The hollow lower arm of a robot has a round opening of 260 mm at the shoulder, through which the joint's sixteen screws are tightened. It needs a removable cover that keeps dust and fingers out while two 18 mm cables enter at the centre of the joint, through a rubber grommet with an open 50 mm bore, made for a 56 mm hole in a 3 mm panel. Round the opening the arm offers a flat face out to 294 mm in diameter, with four M4 threads on a 272 mm circle. The cover swings with the arm and carries only the tug of the cables. Output is 30 robots a year.

The grommet decides the thickness: it snaps into a 3 mm panel, so the lid is 3 mm throughout. Aluminium 5052 keeps it light on a moving arm, and being flat it only needs cutting by laser and painting.

Its diameter is 284 mm. That laps the 260 mm opening by 12 mm all round and stays 5 mm inside the edge of the flat face. The four 4.5 mm screw holes lie on 272 mm, midway across this lap.

The 56 mm hole is in the centre, on the joint's axis, where swinging the arm moves the cables least. A grommet with an open bore does not keep dust and fingers out: beside the two cables, 50 mm leaves gaps over 18 mm wide. So I ask the designer of the cable run for a blind grommet for the same 56 mm hole and 3 mm panel, with two 18 mm holes punched in its membrane, 24 mm apart, and one slit right across it through both. The two halves fold aside to let the cables' plugs through and then close round the cables, which can still slide and turn as the arm swings. I leave the lid round and evenly drilled, so it fits in any of four positions after service.

The part in CadQuery (millimetres):

```python
"""Shoulder lid."""

import cadquery as cq

CLEAR = {3: 3.4, 4: 4.5, 5: 5.5, 6: 6.6, 8: 9, 10: 11, 12: 13.5, 16: 17.5}  # ISO 273, medium
WASHERS = {6: (16, 1.6), 8: (15, 1.6), 12: (26, 3), 16: (34, 4)}

J2_GEAR_BOLTS = (220, 16, 16)  # the output's bolt circle, count, thread
GUIDE_HOLE = 56
LID_T = 3

hub_mouth = J2_GEAR_BOLTS[0] + WASHERS[J2_GEAR_BOLTS[2]][0] + 6

result = (
    cq.Workplane("XY")
    .circle((hub_mouth + 24) / 2)
    .circle(GUIDE_HOLE / 2)
    .extrude(LID_T)
    .faces(">Z")
    .workplane(origin=(0, 0, LID_T))
    .polarArray((hub_mouth + 12) / 2, 45, 360, 4)
    .hole(CLEAR[4])
)
```
